Design the movable rear part of a drone's left V-tail panel, 3,000 a year, which swings ±22° and carries about 2.4 N of air load. Along its hinge line from the servo's spline, with y aft and z square to the panel, it may run from 9 to 200 mm and must continue the panel's section, about 8 mm thick at the inner hinge and 7 mm at the outer; the fixed panel stops 1.7 mm ahead of the axis. Two pin hinges stand at 40 and 150 mm, with knuckles 4 mm wide and shanks 2.5 mm thick that need 12 mm of depth, and the servo's arm, 0.2 N·m at stall, reaches 10 mm in with a flat tab 1.2 mm thick, from y 6 to 18, whose top is at z -1.6.

With so little air load, solid bead foam is strong enough, and nothing would be gained by coring a piece this thin. It keeps a chord of about 32 mm over most of its length, and its trailing edge is 3 mm thick so that the beads fill it.

Plain foam would not be stiff enough, because the arm holds only its inner end. The 2.4 N acts about a third of the chord behind the axis, which makes 26 N·mm. Spread over the 177 mm beyond the arm's tab, on a section of about 1,800 mm⁴ in foam with a shear modulus of about 4 MPa, that would twist the tip by 26 × 177 / (2 × 4 × 1,800) = 0.32 rad, or 18°, most of the 22° swing. So both faces have a skin of 50 g/m² glass cloth in epoxy, laid at 45° from the inner end to the tip and cut out round the arm's rebate and the hinges' notches. It adds about 1.2 g.

With its resin the skin is about 0.06 mm thick, and its shear modulus is about 6,500 MPa. A closed tube of it, round the section's 165 mm² and 75 mm girth, would have a torsional stiffness of 4 × 165² × 0.06 × 6,500 / 75 = 570,000 N·mm². The nose and trailing edge stay bare, so soft foam must carry the shear from face to face, and only about a quarter of that counts, 140,000 N·mm². The tip then twists by 26 × 177 / (2 × 140,000) = 0.016 rad, or about 1°.

The front edge is bevelled by 25° on both faces, 3° more than the swing, so neither corner meets the panel at full travel. Its flat nose stands 1.1 mm ahead of the axis, which leaves a 0.6 mm gap to the panel and little leakage.

Notches 4.8 mm wide clear the hinges' knuckles. Behind them the foam is still more than 5 mm thick at the bottom of the 12 mm holes, so the shanks are buried all round. These holes are drilled after moulding. At the inner end a rebate, open below, takes the arm's tab, so torque enters over a glued face as well as the end.

The model, in CadQuery:

```python
"""Ruddervator left."""

import math
import cadquery as cq

edge_t = 3  # the thinnest trailing edge that bead foam fills
bevel = 25
arm_xs = (0.5, 9)
arm_tab = 10
ruddervator_tab = (6, 18, -1.6)
hinge_d, hinge_l, knuckle_w = 2.5, 12, 4
panel_rows = [(10, 623, 749, 12), (60, 648, 759, 10.7), (140, 688, 776, 8.5), (186, 711, 786, 7.2), (200, 720, 789, 6.6), (209, 734, 790, 5.6), (215, 755, 789, 4.6), (217, 770, 786, 4)]
ruddervator_root, ruddervator_sweep, ruddervator_hinges = (30.5, 720), 12.4, (40, 150)


def brick(xs, ys, zs):
    return cq.Workplane(origin=(xs[0], ys[0], zs[0])).box(xs[1] - xs[0], ys[1] - ys[0], zs[1] - zs[0], centered=False)


def drilling(x, y, d, depth):
    """A drilled hole along y, with its point beyond that depth."""
    return (
        cq.Workplane(origin=(x, y, 0))
        .polyline([(0, -2), (d / 2, -2), (d / 2, depth), (0, depth + 0.3 * d)])
        .close()
        .revolve(360, (0, 0, 0), (0, 1, 0))
    )


def row_at(rows, s):
    """The row at s, on curves that pass through the given rows and never overshoot them."""
    rates = [[(v - u) / (b[0] - a[0]) for u, v in zip(a, b)] for a, b in zip(rows, rows[1:])]
    slopes = [rates[0], *([2 * p * q / (p + q) if p * q > 0 else 0 for p, q in zip(a, b)] for a, b in zip(rates, rates[1:])), rates[-1]]
    k = max(0, min(len(rows) - 2, sum(r[0] <= s for r in rows) - 1))
    h = rows[k + 1][0] - rows[k][0]
    t = (s - rows[k][0]) / h
    return [(1 + 2 * t) * (1 - t) ** 2 * a + t * (1 - t) ** 2 * h * p + t * t * (3 - 2 * t) * b + t * t * (t - 1) * h * q
            for a, b, p, q in zip(rows[k], rows[k + 1], slopes[k], slopes[k + 1])]


def lofted(section, rows, count=18):
    """A smooth solid through sections at even steps along the rows."""
    run = [0]
    for a, b in zip(rows, rows[1:]):
        run.append(run[-1] + math.hypot(b[0] - a[0], max(abs(v - u) for u, v in zip(a[1:], b[1:])) / 2))
    rows = [(s, *row) for s, row in zip(run, rows)]
    return cq.Solid.makeLoft([section(*row_at(rows, run[-1] * k / (count - 1))[1:]) for k in range(count)])


def foil_point(u, face, x, lead, trail, thick):
    """On the upper (1) or lower (-1) face of a symmetric NACA four-digit section with a blunt tail, at the share u of its chord."""
    half = 5 * (thick - 0.3 * edge_t) * (0.2969 * u ** 0.5 - 0.126 * u - 0.3516 * u ** 2 + 0.2843 * u ** 3 - 0.1036 * u ** 4) + edge_t / 2 * u
    return cq.Vector(x, lead + (trail - lead) * u, face * half)


def foil(*row):
    points = [foil_point((k / 10) ** 2, math.copysign(1, k), *row) for k in range(-10, 11)]
    return cq.Wire.assembleEdges([
        cq.Edge.makeSpline(points, parameters=list(range(21))),
        cq.Edge.makeLine(points[-1], points[0]),
    ])


def surface_blank(length, hinges, tab):
    """What is left of the skin as a control surface: a bevelled nose, notches for the hinges, a rebate for the arm's tab."""
    back = 20 * math.tan(math.radians(bevel)) - 1.1
    blank = (
        cq.Workplane("YZ", origin=(arm_xs[1], 0, 0))
        .polyline([(-1.1, 0.5), (back, 20.5), (70, 20.5), (70, -20.5), (back, -20.5), (-1.1, -0.5)])
        .close()
        .extrude(length - arm_xs[1])
    )
    for x in hinges:
        blank = blank.cut(brick((x - knuckle_w / 2 - 0.4, x + knuckle_w / 2 + 0.4), (-3, 1.8), (-25, 25)))
    return blank.cut(brick((0, arm_xs[1] + arm_tab + 0.2), (-3, tab[1] + 0.1), (-25, tab[2])))


def make_ruddervator_left():
    """In the plane of its panel: x runs outward from the aircraft's middle, y aft from its nose. The hinge line starts at ruddervator_root, at the servo's spline, and is swept back by ruddervator_sweep degrees."""
    blank = surface_blank(220, ruddervator_hinges, ruddervator_tab)
    for x in ruddervator_hinges:
        blank = blank.cut(drilling(x, 1.5, hinge_d, hinge_l))
    blank = blank.rotate((0, 0, 0), (0, 0, 1), ruddervator_sweep).translate((*ruddervator_root, 0))
    return cq.Workplane(obj=lofted(foil, panel_rows, 40)).intersect(blank)


# Both faces are then skinned with 50 g/m2 glass cloth in epoxy, at 45 degrees, which is too thin to draw
result = make_ruddervator_left()
```
